A headgate's control lever has two parallel cheeks, but only the rear one sits on the shaft. This part joins them and also serves as the pin for the rod that pulls the lever.

Measured from the front cheek's outer face:
- front cheek 0 to 12 mm, hole 36.4 mm;
- rear cheek 66 to 86 mm, hole 24.4 mm;
- pull rod 87 to 99 mm, eye 24.6 mm;
- a 4 mm washer for a 24 mm pin, from 100 mm, which must be kept on.

The pull rod loads the part with 19 kN crosswise. The front cheek may bring in half of a 29 kN force that acts 136 mm from this part's axis. The lever is permanent once assembled and stands in the rain. Quantity: 300 a year.

The front cheek has no other support, so its load reaches the rear cheek through this part, as twist and bending. Between the cheeks I make it 45 mm thick. Half of 29 kN at 136 mm gives 110 MPa of shear, and over the 60 mm from the front cheek's middle to the rear cheek about 97 MPa of bending: some 215 MPa together, which S355 bears.

It is turned from S355 bar, which welds well to both cheeks, and galvanised with them. The body's shoulders set the 54 mm gap. The 36 mm nose stands 8 mm out of the front cheek and has a shallow recess in its end.

The 24 mm tail passes through the rear cheek and carries the rod. With the rod's middle 7 mm from the cheek, 19 kN bends it to 98 MPa, but only if the tail is held at the cheek's outer face. It has 0.4 mm of play in the cheek's hole, and with a weld at the shoulder alone it would bend over 27 mm, to 378 MPa, which S355 does not bear. So the tail gets a second weld, all round at the outer face, dressed flush because the rod runs 1 mm away. To make room for it I ask the cheek's designer for a 90° countersink there, 4 mm deep and 32.4 mm wide. A 6 mm cross hole behind the washer takes a spring pin, once it is drilled out to 6 mm again after the zinc bath.

The model, in OpenSCAD:

```openscad
// Bridge, along z from the end of its nose: the front cheek's outer face lies at z = 8.

$fn = 96;

SHAFT_CHAMFER = 1.5;
CHEEK_GAP = 54;
FRONT_CHEEK_T = 12;
REAR_CHEEK_T = 20;
BRIDGE_NOSE_D = 36;
BRIDGE_PROUD = 8;
BRIDGE_RECESS_D = 18;
BRIDGE_D = 45;  // between the cheeks
BRIDGE_RECESS = 6;  // the recess's depth
LEAF_T = 12;  // the pull rod's thickness
LEAF_PLAY = 1;  // its play on either side
PIN_D = 24;  // welded at the rear cheek's outer face too, in a countersink 4 mm deep
PIN_LENGTH = 40;
KEEPER = [6, 40, 1.2, 1.3];
WASHERS = [[10, 10.5, 20, 2], [12, 13, 24, 2.5], [16, 17, 30, 3], [24, 25, 44, 4]];  // ISO 7089
WASHER_AT = 2 * (LEAF_T + LEAF_PLAY);
KEEPER_AT = WASHER_AT + WASHERS[search(PIN_D, WASHERS)[0]][3] + KEEPER[0] / 2;

BRIDGE_NOSE = FRONT_CHEEK_T + BRIDGE_PROUD;
BRIDGE_BACK = BRIDGE_NOSE + CHEEK_GAP;
BRIDGE_PIN = BRIDGE_BACK + REAR_CHEEK_T - LEAF_T;  // 12 mm inside the rear cheek: PIN_LENGTH, WASHER_AT and KEEPER_AT count from here
BRIDGE_END = BRIDGE_PIN + PIN_LENGTH;

module bridge() {
    rotate_extrude()
        polygon([
            [0, BRIDGE_RECESS],
            [BRIDGE_RECESS_D / 2, BRIDGE_RECESS],
            [BRIDGE_RECESS_D / 2, 0],
            [BRIDGE_NOSE_D / 2 - SHAFT_CHAMFER, 0],
            [BRIDGE_NOSE_D / 2, SHAFT_CHAMFER],
            [BRIDGE_NOSE_D / 2, BRIDGE_NOSE],
            [BRIDGE_D / 2, BRIDGE_NOSE],
            [BRIDGE_D / 2, BRIDGE_BACK],
            [PIN_D / 2, BRIDGE_BACK],
            [PIN_D / 2, BRIDGE_END - SHAFT_CHAMFER],
            [PIN_D / 2 - SHAFT_CHAMFER, BRIDGE_END],
            [0, BRIDGE_END]
        ]);
}

module keeper_hole() {
    translate([0, 0, BRIDGE_PIN + KEEPER_AT])
        rotate([0, 90, 0])
            cylinder(d = KEEPER[0], h = 2 * PIN_D, center = true);
}

difference() {
    bridge();
    keeper_hole();
}
```
